This part carries the stator and both bearings of a wheel motor in a pipe crawler, inside a dry, sealed can; 1,200 are needed a year. With z outward from the crawler's mid-plane, it slides into a 51 mm bore of the can from z 3 up to a shoulder at 8.5, where four 2.4 mm holes in the can's wall at z 6 face it, 90 degrees apart. It takes two bearings of 19 mm outside diameter at z 5 to 10 and 20 to 25, a stator core of 24 mm bore at z 9 to 23 whose coils reach back to z 7.2 between radii 14 and 19.5, and a 10 mm cable bush 18.5 mm off the axis; the wheel may load it with 56 N at z 60 and 0.7 N m.

The stub must hold two bearings in line and give the stator a firm seat, so I turn it in one piece from 6061. A plate 51 mm across fills the can's bore, and a tube 23.95 mm across leaves a glue line under the core. Both bearing seats are 19.015 mm, a sliding fit, with a 1 mm lip between them as the stop. The second seat is bored with the finished stub in a collet.

The outer bearing sees 56 × 52.5 / 15 = 196 N. At the foot of the tube, 13.5 mm away, that bends a 2.5 mm wall with less than 4 MPa.

An annular pocket thins the plate to 3 mm behind the coils and leaves a rim 5.5 mm high. Four radial M2 threads in that rim meet the can's holes. They let the motor be opened again, and 0.7 N m puts only 7 N on each screw. The 10 mm hole takes the cable bush.

The model, in FreeCAD:

```python
"""Stator stub. Slides into the can and is screwed there, so that a motor can be opened."""

import math
import FreeCAD as App
import Part
from FreeCAD import Vector

Z = Vector(0, 0, 1)
LEAD_IN = 0.4  # chamfer on seats and spigots
SLIP = 0.015
BOND = 0.025
RING_SLIDE = 0.015
PITCH = {1.6: 0.35, 2: 0.4, 3: 0.5, 4: 0.7, 5: 0.8, 6: 1}  # ISO coarse threads
CAN_START = 3
STUB_PLATE_R = 25.5
STUB_WEB = 6
STUB_RIM = 8.5
COIL_ROOM = (13.2, 20)
STUB_R = 12
STUB_END = 25
STUB_WIRES = 18.5
STUB_HOLE = 10
STUB_SCREW_Z = 6
STATOR_Z = (9, 23)
HUB_BEARING = (10, 19, 5)
HUB_BEARINGS_Z = (5, 20)


def polar(r, angle):
    return r * math.cos(math.radians(angle)), r * math.sin(math.radians(angle))


def outline(points):
    """A closed face in the XZ plane."""
    corners = [Vector(x, 0, z) for x, z in points]
    return Part.Face(Part.makePolygon(corners + corners[:1]))


def bore(at, way, d, deep):
    """A flat-bottomed or through hole."""
    return Part.makeCylinder(d / 2, deep, at, way)


def drilled(at, way, d, deep):
    """A blind hole that ends in the drill's point."""
    point = Part.makeCone(d / 2, 0, 0.3 * d, at + way * deep, way)
    return bore(at, way, d, deep).fuse(point)


def tapped(at, way, m, deep):
    """A blind thread, with its core hole two pitches deeper."""
    return bore(at, way, m, deep).fuse(drilled(at, way, m - PITCH[m], deep + 2 * PITCH[m]))


def stub_screws():
    return [Vector(*polar(1, 30 + 90 * k), 0) for k in range(4)]


plate, stub, seat = STUB_PLATE_R - SLIP, STUB_R - BOND, (HUB_BEARING[1] + RING_SLIDE) / 2
inner, outer = HUB_BEARINGS_Z[0] + HUB_BEARING[2], HUB_BEARINGS_Z[1]
part = outline([(seat + LEAD_IN, CAN_START), (plate, CAN_START), (plate, STUB_RIM - LEAD_IN), (plate - LEAD_IN, STUB_RIM), (COIL_ROOM[1], STUB_RIM), (COIL_ROOM[1], STUB_WEB), (COIL_ROOM[0], STUB_WEB),
                (COIL_ROOM[0], STATOR_Z[0]), (stub, STATOR_Z[0]), (stub, STUB_END - LEAD_IN), (stub - LEAD_IN, STUB_END), (seat + LEAD_IN, STUB_END), (seat, STUB_END - LEAD_IN),
                (seat, outer), (seat - 1, outer), (seat - 1, inner), (seat, inner), (seat, CAN_START + LEAD_IN)]).revolve(Vector(0, 0, 0), Z, 360)
part = part.cut(bore(Vector(STUB_WIRES, 0, CAN_START), Z, STUB_HOLE, STUB_RIM))
for out in stub_screws():
    part = part.cut(tapped(out * plate + Z * STUB_SCREW_Z, out * -1, 2, 3.2))

result = part.removeSplitter()
Part.show(result)
```
